A robot's aluminium base plate stands on four hollow levelling screws, M14 x 1, of stainless steel. Each is threaded down through the 20 mm plate and has a hexagon head, 17 mm across flats, whose underside is 16.5 mm above the plate at the nominal height. We need the part that locks each screw against the plate once the robot is level. It must leave at least 5 mm for adjustment under the head and be tightened from the side with an open spanner to about 15 N m. It sits in a clean enclosure, is wiped with isopropanol and must not rust or shed paint. Four go into each robot, 600 a year.

This is a thin locknut. I turn it from 303 hexagon bar, 17 mm across flats, so the flats come with the bar and one spanner size fits screw and nut. Passivated stainless needs no coating that could flake. But stainless on stainless can gall and seize when dry, so the screw's thread gets a thin film of clean-room grease before the nut goes on.

At 8 mm high it has eight turns of the M14 x 1 thread and leaves 16.5 - 8 = 8.5 mm under the screw's head. Both ends are chamfered, so it goes on either way up and no corner digs into the plate. The chamfer leaves a flat face 16.3 mm across.

That face is narrow, so I check it. With the thread greased, 15 N m gives about 15 / (0.15 x 0.014) = 7.1 kN. On the ring between 14 and 16.3 mm, 55 mm², that is roughly 130 MPa, which the aluminium plate bears. Much more torque would start to mark it.

The model, in FreeCAD:

```python
"""Jack nut."""

import math

import FreeCAD as App
import Part
from FreeCAD import Vector

JACK_THREAD = 14
JACK_AF = 17
JACK_NUT = 8


def hexagon(across_flats, z):
    radius = across_flats / 2 / math.cos(math.radians(30))
    points = [
        Vector(radius * math.cos(math.radians(a)), radius * math.sin(math.radians(a)), z)
        for a in range(0, 360, 60)
    ]
    return Part.Face(Part.makePolygon(points + points[:1]))


def chamfered_hexagon(across_flats, z0, z1):
    r, drop = across_flats / 2, across_flats * 0.06
    height = z1 - z0
    # Each cone widens from 0.96 r at its end face to 1.17 r at the depth of the drop
    narrow = 0.96 * r
    wide = narrow + (1.17 - 0.96) * r * height / drop
    body = hexagon(across_flats, z0).extrude(Vector(0, 0, height))
    body = body.common(Part.makeCone(narrow, wide, height, Vector(0, 0, z0)))
    return body.common(Part.makeCone(wide, narrow, height, Vector(0, 0, z0)))


def make_jack_nut():
    nut = chamfered_hexagon(JACK_AF, 0, JACK_NUT)
    return nut.cut(Part.makeCylinder(JACK_THREAD / 2, JACK_NUT + 2, Vector(0, 0, -1)))


result = make_jack_nut()
Part.show(result)
```
